- One per robot, 800 a year. It is the fixed stop for the turning axis and also the target that two inductive switches sense.
- It stands on a spot face of 23 diameter in the base's iron rim, which has an M10 thread 12.5 deep. The spot face is the datum.
- The switches' end faces pass 29.5 above the datum; their range is 3 mm.
- A moving stop with a rubber buffer strikes the post from either side, between 11.5 above the datum and the post's top.
- Blow: up to 5.6 kN, rarely.
- Open to dust and weld spatter.

A round post meets the blow equally from both sides and can be fitted at any angle, so it is turned from C45 bar and painted. At 27.5 high it passes 2 mm under the switches, within their range of 3. The M10 cap screw sits in a counterbore 17 wide and 10 deep, so its head lies flush and forms part of the metal that the switches see.

The diameter of 22 fits the spot face. The blow can land as high as the post's top, 27.5 above the seat, which gives 5.6 x 27.5 = 154 N m. At the foot, 21 across inside its chamfer and bored 11, that is about 183 MPa, within what C45 bears. The floor under the screw's head is 17.5 thick, so an M10 x 30 fills the 12.5 of thread in the rim.

The model, in CadQuery:

```python
"""Stop post."""

import cadquery as cq

CLEARANCE = {3: 3.4, 4: 4.5, 5: 5.5, 6: 6.6, 8: 9, 10: 11, 12: 13.5, 16: 18}
STOP_POST_D, STOP_POST_H, STOP_POST_SUNK = 22, 27.5, 10  # its screw's head lies flush, and is part of the switches' target


def make_stop_post():
    return (
        cq.Workplane("XY")
        .circle(STOP_POST_D / 2)
        .extrude(STOP_POST_H)
        .faces("<Z")
        .chamfer(0.5)
        .faces(">Z")
        .chamfer(1)
        .faces(">Z")
        .workplane()
        .cboreHole(CLEARANCE[10], 17, STOP_POST_SUNK)
    )


result = make_stop_post()
```
